- Crank spindle and worm of a window winder. It must hold the sash when the crank is released and give a lock something to catch. 60,000 a year.
- Depths run inward from the housing's face. It goes in through a 12.8 mm bore.
- Split bronze bush: narrowest bore 9.8 mm from depth 3.1 to 4.1, opening from there at 9° per side both ways to depths 0.6 and 6.6. An 8 × 1 O-ring sits at 3.6.
- Idler: 15 upright teeth, module 1.25, 30° pressure angle, axis 14.375 mm away, meshing at depth 15.5. The spindle slopes 30° from level, down into the housing, with the idler on its left seen from the crank. One turn advances four teeth and 15.9 mm of chain.
- Pawl: 2 mm thick, depth 22.9 to 24.9. Locking steps of 2 mm of chain at most; winding shut, anticlockwise seen from the crank, must lift it.
- End bearing: 5.2 mm, depth 25.7 to 29.
- Crank: 6.4 mm square socket, 1 to 12.5 mm outside the face; set screw at 8.
- Thrust 234 N either way; 80 N at 25 mm radius when locked.

Four teeth a turn means four starts. At a 5 mm pitch radius the lead angle is then 30°, which stands the threads upright against the idler. So steep a thread runs back under load.

The brake is therefore part of this piece: two opposed 9° cones, with the O-ring's groove between them. Per newton of thrust the thread returns 5 × tan 30° = 2.9 N·mm; at a friction of 0.1 the cone resists with 0.1 × 5.1/sin 9° = 3.3. The worm floats 0.4 mm each way before a cone bears. That is only 0.13 mm on the diameter, so the cones are turned after casting.

Eleven ratchet teeth give steps of 1.44 mm. The locked crank puts 2,000/5.5 = 364 N on one tooth; its root of 2.3 × 2.6 mm carries 61 MPa in shear, and bending on top. The other flank slopes and lifts the pawl.

It is die-cast in zinc with slides. Nothing exceeds 12.4 mm across, so it passes the bore. A notch in the 6 mm square takes the set screw.

The part in FreeCAD (millimetres):

```python
"""Worm. Notched square spindle, two brake cones with a groove between, four left-hand starts, ratchet and stub. z = 0 is the housing's face, and z points out of it, so that depths are negative.
The cones are cast with stock and turned, as their size sets the float."""

import FreeCAD as App
import Part
from FreeCAD import Vector
from math import acos, atan2, cos, degrees, pi, radians, sin, tan

DRAFT = 1
FACE_Z = 20.5
TILT = 30
PITCH = 12.7
RUN_Y = 9.6
SPROCKET_TEETH = 5
STARTS = 4
MODULE = 1.25
PRESSURE = 30
BACKLASH = 0.15
AXIS_Z = 32  # of spindle and lock; depths below are measured inward from the sloping face
SPINDLE_D, SQUARE, SPINDLE_L, NOTCH = 8, 6, 12, 0.8
BUSH_END = 6.6
LIP = 0.6
CONE_R, CONE_ANGLE, FLOAT, LAND = 4.9, 9, 0.4, 1  # the worm floats so far each way before a cone bears
RING_D = 8
GROOVE_W = 1.3
THREAD_START = 7.6
THREAD_END = 22.3
RATCHET_END = 24.9
SEAT = 25.7
STUB_END = 28.3
STUB_D = 5
RATCHET_TEETH, RATCHET_R, RATCHET_ROOT, RATCHET_BEVEL = 11, 6.2, 4.8, 1
RATCHET_LAND = 16  # degrees that a tooth's crest spans
CRANK_TURN = -22
HUB_GAP = 1
SCREW_AT = 8
WRAP_R = PITCH / 2 / sin(pi / SPROCKET_TEETH)
WORM_R = STARTS * MODULE / sin(radians(TILT)) / 2
LEAD = 2 * pi * WORM_R * tan(radians(TILT))
GEAR_Y = RUN_Y + WRAP_R
WAIST = (LIP + BUSH_END) / 2
LEAN = tan(radians(DRAFT))
AXIS_Y = FACE_Z * LEAN + (AXIS_Z - FACE_Z) * tan(radians(TILT))
MESH = (GEAR_Y - AXIS_Y) / cos(radians(TILT))  # the depth at which the worm passes the idler


def polar(r, angle, z=0):
    """The point at radius r and an angle in degrees."""
    return Vector(r * cos(radians(angle)), r * sin(radians(angle)), z)


def polygon(points):
    """A flat face with the given corners."""
    return Part.Face(Part.makePolygon(points + points[:1]))


def turned(points):
    """A body of revolution about z, from (radius, z)."""
    return polygon([Vector(r, 0, z) for r, z in points]).revolve(Vector(0, 0, 0), Vector(0, 0, 1), 360)


def spline(points):
    """An edge that runs smoothly through the points."""
    curve = Part.BSplineCurve()
    curve.interpolate(points)
    return curve.toShape()


def gear_outline(teeth, helix=0):
    """Involute teeth drawn across the axis, the first along x."""
    slant = cos(radians(helix))
    pitch_r = teeth * MODULE / slant / 2
    base_r = pitch_r * cos(atan2(tan(radians(PRESSURE)), slant))
    involute = lambda r: tan(angle := acos(min(base_r / r, 1))) - angle
    half = lambda r: pi / teeth / 2 - BACKLASH / 2 / slant / pitch_r + involute(pitch_r) - involute(r)
    at = lambda r, tooth, side: polar(r, 360 * tooth / teeth + side * degrees(half(r)))
    radii = [pitch_r + MODULE * f for f in (-1.15, -0.6, 0, 0.5, 0.9)]
    root, tip = radii[0], radii[-1]
    edges = []
    for k in range(teeth):
        edges += [
            spline([at(r, k, -1) for r in radii]),
            Part.Arc(at(tip, k, -1), polar(tip, 360 * k / teeth), at(tip, k, 1)).toShape(),
            spline([at(r, k, 1) for r in radii[::-1]]),
            Part.Arc(at(root, k, 1), polar(root, 360 * (k + 0.5) / teeth), at(root, k + 1, -1)).toShape(),
        ]
    return Part.Wire(edges)


def cones(along, shift=0):
    """A point on each of the two brake cones, so far from their waist: the outer, then the inner."""
    return [(CONE_R + (along - LAND / 2 - shift) * tan(radians(CONE_ANGLE)), side * along - WAIST) for side in (1, -1)]


def ratchet_room():
    """The ratchet is bevelled to clear the idler."""
    r, z = RATCHET_R - RATCHET_BEVEL, -THREAD_END
    return turned([(0, z), (r, z), (r + 4, z - 4.4), (r + 4, -2 * SEAT), (0, -2 * SEAT)])


length, groove = THREAD_END - THREAD_START, RING_D / 2 + 0.1
(outer_end, inner_end), (outer_start, inner_start) = cones(WAIST, FLOAT), cones(GROOVE_W / 2, FLOAT)

sweep = Part.BRepOffsetAPI.MakePipeShell(Part.Wire(Part.makeLine(Vector(0, 0, 0), Vector(0, 0, length))))
sweep.setAuxiliarySpine(Part.makeHelix(LEAD, length, 1, 0, True), True, 0)  # left-hand
sweep.add(gear_outline(STARTS, 90 - TILT))
sweep.build()
sweep.makeSolid()
threads = sweep.shape()
threads.Placement = App.Placement(
    Vector(0, 0, -THREAD_END),
    App.Rotation(Vector(0, 0, 1), 180 / STARTS - CRANK_TURN + 360 * (THREAD_END - MESH) / LEAD),
)

brake = turned([(0, -THREAD_START), (inner_end[0], -THREAD_START), inner_end, inner_start, (groove, inner_start[1]), (groove, outer_start[1]),
                outer_start, outer_end, (SPINDLE_D / 2, HUB_GAP), (0, HUB_GAP)])
brake = brake.makeFillet(0.2, [e for e in brake.Edges
                               if isinstance(e.Curve, Part.Circle) and abs(e.Curve.Radius - groove) < 1e-5])  # the floor of the groove

spindle = Part.makeBox(SQUARE, SQUARE, SPINDLE_L - HUB_GAP, Vector(-SQUARE / 2, -SQUARE / 2, HUB_GAP))
spindle = spindle.makeFillet(1, [e for e in spindle.Edges if e.BoundBox.ZLength > 1])
spindle = spindle.makeChamfer(0.5, [e for e in spindle.Edges if all(abs(v.Z - SPINDLE_L) < 1e-5 for v in e.Vertexes)])
notch = polygon(  # takes the set screw's point
    [Vector(-SQUARE, SQUARE / 2 - NOTCH + y, SCREW_AT + z) for y, z in ((0, -2.2), (1, -3.2), (1, 3.2), (0, 2.2))]
).extrude(Vector(2 * SQUARE, 0, 0))
spindle = spindle.cut(notch)

ratchet = polygon(
    [polar(r, 360 * k / RATCHET_TEETH + lag - CRANK_TURN, -RATCHET_END)
     for k in range(RATCHET_TEETH) for r, lag in ((RATCHET_ROOT, -3), (RATCHET_ROOT, 2), (RATCHET_R, 2), (RATCHET_R, 2 + RATCHET_LAND))]
).extrude(Vector(0, 0, RATCHET_END - THREAD_END))
ratchet = ratchet.common(ratchet_room())

stub = Part.makeCylinder(STUB_D / 2, STUB_END - RATCHET_END, Vector(0, 0, -STUB_END))
stub = stub.makeFillet(0.3, [e for e in stub.Edges if all(abs(v.Z + STUB_END) < 1e-5 for v in e.Vertexes)])

result = threads.fuse(brake).fuse(spindle).fuse(ratchet).fuse(stub)
Part.show(result)
```
